This is the lower half of a plug-in management module's housing. Datum: front face, middle, underside; y runs inward.

- Bay: 120.4 wide, with a 36 mm high opening. A post in the bay stops the module at its rear edge, y = 163, x = 40.
- Circuit board: underside at z = 5, on bought clinched posts of 4.2 diameter at (48.5, 9), (-52, 31), (-51, 150) and (51, 150).
- Lever: turns 45 degrees on the first post. Its nose and jaw swing out past the right side ahead of y = 19, with up to 135 N. Closed, its grip needs a stop at x = -29 to -13; open, its tail needs one at x = 32 to 41. A tooth on it reaches in to y = 4.2 at x = -36.2 to -30.5, with its underside at z = 1.05, or lower when the lever sags on its post.
- Release clip: sits on the second post, with a 3 mm peg at (-52, 56). A post at (-43.5, 5) limits it.
- Cover: fits inside your sides, riveted at y = 30 and 143, z = 27.9.

8,000 a year.

The tray carries the board and takes the lever's force to the bay's stop, and it slides in the bay. A folded channel of 1 mm galvanised steel does this, and at 8,000 a year a progressive die makes it with all its holes in place.

It is 119.8 wide, which leaves 0.6 of play in the bay, and its sides are 35.6 high. The sides begin at y = 19, so the lever's nose and jaw can swing out. Ahead of that only a flat apron, 112.8 wide, runs to the front.

Two lips folded up at the front edge, just under 5 high, stop the lever's grip and its tail. They are part of the sheet, so they cost no fastener. A notch beside them lets the lever's tooth in when the lever sags. It runs on to the lip's edge at x = -29. If it ended at x = -31, where the lip's own relief begins, a sagging tooth would strike a corner of the floor, 0.5 wide, 0.7 before the lever is shut.

Five 4.2 mm holes take the clinched posts, and a 3.2 hole takes the clip's peg. The floor's plain rear edge at y = 163 meets the bay's stop. Side rivets are countersunk, so that they do not rub.

The part in CadQuery (millimetres):

```python
"""Module tray."""

from math import radians, tan
import cadquery as cq

SIDES = (-1, 1)
RIVET_HOLE = 3.1
RIVET_SINK = 4.5
RIVET_EDGE = 7.7
STANDOFF_D = 4.2
T_UNIT = 1.0
MODULE_W, MODULE_H = 119.8, 35.6
MODULE_L, MODULE_POST = 163, 5
PIVOT, RELEASE_POST, RELEASE_ROOT = (48.5, 9), (-52, 31), (-38.3, 25)
RELEASE_PEG = (RELEASE_POST[0], RELEASE_POST[1] + 25)
MODULE_SCREWS = [PIVOT, RELEASE_POST, (-51, 150), (51, 150)]
RELEASE_ARM = 2.9
RELEASE_FLEX = 4.5
RELEASE_STOP = (RELEASE_ROOT[0] - (RELEASE_ARM + STANDOFF_D) / 2 - 20 * tan(radians(RELEASE_FLEX)) - 0.05, RELEASE_ROOT[1] - 20)


def block(x0, x1, y0, y1, z0, z1):
    return cq.Workplane("XY", origin=(x0, y0, z0)).box(x1 - x0, y1 - y0, z1 - z0, centered=False)


def channel(half, rim, start, end, t):
    """A U of outer width 2 x half, with an inside radius of one thickness; its flanges end at rim."""
    outer = block(-half, half, start, end, 0, rim).edges("|Y and <Z").fillet(2 * t)
    inner = block(t - half, half - t, start - 1, end + 1, t, rim + 1).edges("|Y and <Z").fillet(t)
    return outer.cut(inner)


def stop(start, end, depth, height, t):
    """An upright tab at the front edge, with an inside radius of one thickness."""
    return (
        cq.Workplane("YZ", origin=(start, 0, 0))
        .moveTo(depth, 0)
        .lineTo(2 * t, 0)
        .tangentArcPoint((0, 2 * t), relative=False)
        .lineTo(0, height)
        .lineTo(t, height)
        .lineTo(t, 2 * t)
        .tangentArcPoint((2 * t, t), relative=False)
        .lineTo(depth, t)
        .close()
        .extrude(end - start)
    )


x = MODULE_W / 2
tray = channel(x, MODULE_H, 19, MODULE_L, T_UNIT)
tray = tray.union(block(3.5 - x, x - 3.5, 0, 20, 0, T_UNIT))
for start, end in ((-29, -13), (32, 41)):       # stops for the lever's grip and its tail
    tray = tray.cut(block(start - 2, end + 2, -1, 3.5, -1, T_UNIT + 1))
    tray = tray.union(stop(start, end, 5, MODULE_POST - 0.1, T_UNIT))
tray = tray.cut(block(-38, -29, -1, 5, -1, T_UNIT + 1))     # lets the lever's tooth in, and ends at the lip's edge

floor = cq.Workplane("XY", origin=(0, 0, T_UNIT))
tray = tray.copyWorkplane(floor).pushPoints([*MODULE_SCREWS, RELEASE_STOP]).hole(STANDOFF_D)
tray = tray.copyWorkplane(floor).pushPoints([RELEASE_PEG]).hole(3.2)

# Rivet holes, countersunk on the outer faces
for s in SIDES:
    wall = cq.Workplane(cq.Plane(origin=(s * x, 0, 0), xDir=(0, 1, 0), normal=(s, 0, 0)))
    tray = (
        tray.copyWorkplane(wall)
        .pushPoints([(y, s * (MODULE_H - RIVET_EDGE)) for y in (30, MODULE_L - 20)])
        .cskHole(RIVET_HOLE, RIVET_SINK, 90, depth=2 * T_UNIT)
    )

result = tray
```
